Each wrist joint of a robot that works beside people needs a removable cover over its electronics, 900 a year in all. The housing is a 95 mm tube whose rim crosses the joint's axis 29 mm above the datum and slants by 24°; a foam seal on it must be pressed to 2 mm. Just inside the rim, at 40 mm radius and at 60°, 180° and 300° from the rim's high side, are three round pockets, 6.5 mm wide and 3 mm deep, over M3 threads 7.5 mm long and parallel to the axis. The circuit board is 82 mm across, notched 12 mm wide at the three pockets, and its cable ties reach 58.9 mm above the datum. Hands will push and knock the cover, and none of that may reach the board.

Hands touch this part and it comes off for service, so I mould it in PC-ABS: light, insulating, and with its screw bosses formed in one shot. The wall is 2.5 mm, the sides have 0.6° of draft, and the top edge is rounded to 11 mm. The top stands at 67 mm, which leaves 5 mm between the roof and the highest tie. The roof, about 88 mm across and held at its edge, bends about 1 mm for each 90 N on its middle, so a push of 250 N bends it 2.8 mm and stays off the tie. A top at 63 mm would leave only 1 mm, and a firm push or a knock would reach the tie and, through it, the board.

Three bosses, 9.6 mm wide, run down through the board's notches. Each ends in a 6.2 mm peg that stands on its pocket's floor. The pegs locate the cap, set the seal's 2 mm and take a push straight into the housing, as long as the roof stays off the ties.

The screws are M3 × 16 with 9.5 mm under the head, so 6.5 mm engages. Their heads lie in wells 6.4 mm wide. The well on the rim's low side is about 48 mm deep, because the rim slants while all the screws stay parallel to the axis, as the mould needs.

The model, in FreeCAD:

```python
"""Small cap."""

import math
import FreeCAD as App
import Part
from FreeCAD import Vector

D = 95
SEAM = 29
TOP = 67  # the top keeps the roof 5 mm off the cable ties
CAP_ROUND = 11
SEAM_SLANT = 24
CAP_PANEL = 54
CAP_PANEL_H = 0.6
CAP_ANGLES, CAP_SCREW_INSET, CAP_WELL = (60, 180, 300), 7.5, 6.4
CAP_WALL, CAP_DRAFT, CAP_BOSS, CAP_PILOT, CAP_CLEAR, CAP_GRIP = 2.5, 0.6, 9.6, 6.2, 3.4, 9.5
LUG_SUNK = 3
GASKET_FITTED = 2
LUG_R = D / 2 - CAP_SCREW_INSET
Z = Vector(0, 0, 1)


def polar(r, angle):
    return r * math.cos(math.radians(angle)), r * math.sin(math.radians(angle))


def above_seam(lift):
    """The room above the slanted seam, from a given distance off it."""
    room = Part.makeBox(200, 200, 100, Vector(-100, -100, lift))
    room.Placement = App.Placement(Vector(0, 0, SEAM), App.Rotation(Vector(0, 1, 0), -SEAM_SLANT))
    return room


def cap_seats():
    """The floor of each lug's counterbore, on which the cap is screwed down; x points outward."""
    seats = []
    for angle in CAP_ANGLES:
        x, y = polar(LUG_R, angle)
        z = SEAM + x * math.tan(math.radians(SEAM_SLANT)) - LUG_SUNK
        seats.append(App.Placement(Vector(x, y, z), App.Rotation(Z, angle)))
    return seats


def on_seats(shape):
    return Part.makeCompound([shape.transformed(seat.toMatrix()) for seat in cap_seats()])


def ribs(width, start, draft=0, length=CAP_SCREW_INSET):
    """A round-nosed rib that rises over each of the cap's seats and runs outward, as a rule to the wall."""
    height = TOP - start
    r1 = width / 2
    r2 = r1 + height * math.tan(math.radians(draft))
    nose = Part.makeCone(r1, r2, height, Vector(0, 0, start), Z, 180)
    inner = nose.rotated(Vector(0, 0, 0), Z, 90)
    outer = nose.rotated(Vector(0, 0, 0), Z, -90).translated(Vector(length, 0, 0))
    section = Part.makePolygon([
        Vector(0, -r1, start), Vector(0, r1, start),
        Vector(0, r2, TOP), Vector(0, -r2, TOP), Vector(0, -r1, start)])
    middle = Part.Face(section).extrude(Vector(length, 0, 0))
    return on_seats(middle.multiFuse([inner, outer]).removeSplitter())


def cap_body(inset=0):
    """The cap's outside, or with its wall as inset the room in it, run on below the seam."""
    lowest = SEAM - D / 2 * math.tan(math.radians(SEAM_SLANT))
    draft = math.radians(CAP_DRAFT)

    def r(z):
        return D / 2 - inset - (z - lowest) * math.tan(draft)

    top, foot = TOP - inset, lowest - 5

    # the round between the drafted wall and the top
    radius = CAP_ROUND - inset
    centre = Vector(r(top - radius) - radius / math.cos(draft), 0, top - radius)
    middle = (math.pi / 2 + draft) / 2
    round_start = centre + Vector(radius * math.cos(draft), 0, radius * math.sin(draft))
    round_middle = centre + Vector(radius * math.cos(middle), 0, radius * math.sin(middle))
    round_end = centre + Vector(0, 0, radius)

    lines = Part.makePolygon([
        round_end,
        Vector(CAP_PANEL / 2 + CAP_PANEL_H, 0, top),
        Vector(CAP_PANEL / 2 - CAP_PANEL_H, 0, top - CAP_PANEL_H),
        Vector(0, 0, top - CAP_PANEL_H),
        Vector(0, 0, foot),
        Vector(r(foot), 0, foot),
        round_start])
    arc = Part.Arc(round_start, round_middle, round_end).toShape()
    half = Part.Face(Part.Wire(lines.Edges + [arc]))
    return half.revolve(Vector(0, 0, 0), Z, 360)


def cap_bosses():
    """Each ends in a spigot that stands in its lug, so that a push on the cap goes straight into the housing."""
    bosses = ribs(CAP_BOSS, 0, CAP_DRAFT).common(cap_body(CAP_WALL / 2))
    bosses = bosses.common(above_seam(GASKET_FITTED))
    r = CAP_PILOT / 2
    spigot = turned([(0, 0), (r - 0.3, 0), (r + 0.003, 0.3), (r + 0.075, CAP_GRIP - 2), (0, CAP_GRIP - 2)])
    return bosses.fuse(on_seats(spigot)).removeSplitter()


def cap_wells():
    """The wells are drawn out toward the wall, to keep it even."""
    wells = ribs(CAP_WELL, CAP_GRIP, CAP_DRAFT, CAP_SCREW_INSET - CAP_WELL / 2 - CAP_WALL - 0.5)
    hole = Part.makeCone(CAP_CLEAR / 2, CAP_CLEAR / 2 + 0.1 , CAP_GRIP)
    return wells.fuse(on_seats(hole))


def cap():
    # the room's seam edge is turned to lie within a boss, so that it leaves the inner wall whole
    room = cap_body(CAP_WALL).rotated(Vector(0, 0, 0), Z, 180)
    part = cap_body().cut(room).common(above_seam(GASKET_FITTED))
    part = part.fuse(cap_bosses()).removeSplitter()
    return part.cut(cap_wells()).removeSplitter()


def turned(profile):
    points = [Vector(r, 0, z) for r, z in profile]
    return Part.Face(Part.makePolygon(points + points[:1])).revolve(Vector(0, 0, 0), Z, 360)


result = cap()
Part.show(result)
```
